Design the seat between a 500 g camera and the arm that tilts it on a drone. Datum is the roll axis in plan, x to the right, y forward from the tilt axis.

The arm's flat top spans x = 10 to 20 and y = 0 to 27, with M3 threads at (15, 7) and (15, 22). The camera stands above on a 1 mm rubber pad. Its 1/4-20 socket must be at (−6, 18), which puts the body's middle over the roll axis; the screw comes from below. Nothing may stand up into the pad. A sensor of 14 × 20 mm is taped underneath, centred at (29, 21).

Expect 2 g in gusts. The camera comes off every day. Dry outdoor use. We build 20 a year.

Nothing may rise above the top face, so the arm's screws have to be countersunk, and that sets the thickness. An M3 countersink of 6.8 mm goes 1.7 mm deep; 3 mm sheet leaves 1.3 mm under it. Strength asks far less: 10 N at 2 g, 10 mm beyond the arm's edge, gives about 2 MPa.

It is a 56 × 34 mm rectangle of 6061 with 4 mm corners, laser-cut, countersunk and anodised. It runs from x = −18 to 38, so it holds the camera screw on one side of the arm and covers the sensor on the other.

The camera's hole is a plain 6.6 mm at (−6, 18). The 1/4-20 screw passes freely and pulls camera, pad and tray together, so only that one screw comes out each evening.

The part in FreeCAD (millimetres):

```python
"""Camera tray."""

import FreeCAD as App
import Part
from FreeCAD import Vector

M3_HOLE = 3.4
COUNTERSINK = 6.8
HOUSING_T = 14
FLANGE_T = 1.1
SPACER_L = 1.9
STUB_L = 10
STUB_GAP = FLANGE_T + SPACER_L
ARM_X = HOUSING_T / 2 + STUB_GAP
ARM_SCREWS = [(ARM_X + STUB_L / 2, y) for y in (7, 22)]
CAMERA_TRAY = (56, 34, 4)
CAMERA_TRAY_AT = (10, 17)
CAMERA_TRAY_T = 3
TRIPOD_HOLE = 6.6
TRIPOD_AT = (-6, 18)


def camera_seat():
    length, width, radius = CAMERA_TRAY
    x, y = CAMERA_TRAY_AT
    seat = Part.makeBox(length, width, CAMERA_TRAY_T, Vector(x - length / 2, y - width / 2, 0))
    corners = [e for e in seat.Edges if e.BoundBox.ZLength > CAMERA_TRAY_T / 2]
    seat = seat.makeFillet(radius, corners)
    return seat.cut(Part.makeCylinder(TRIPOD_HOLE / 2, CAMERA_TRAY_T, Vector(*TRIPOD_AT, 0)))


tray = camera_seat()
sink_depth = (COUNTERSINK - M3_HOLE) / 2  # 90 degree countersink
for x, y in ARM_SCREWS:
    tray = tray.cut(Part.makeCylinder(M3_HOLE / 2, CAMERA_TRAY_T, Vector(x, y, 0)))
    tray = tray.cut(
        Part.makeCone(M3_HOLE / 2, COUNTERSINK / 2, sink_depth, Vector(x, y, CAMERA_TRAY_T - sink_depth))
    )

result = tray
Part.show(result)
```
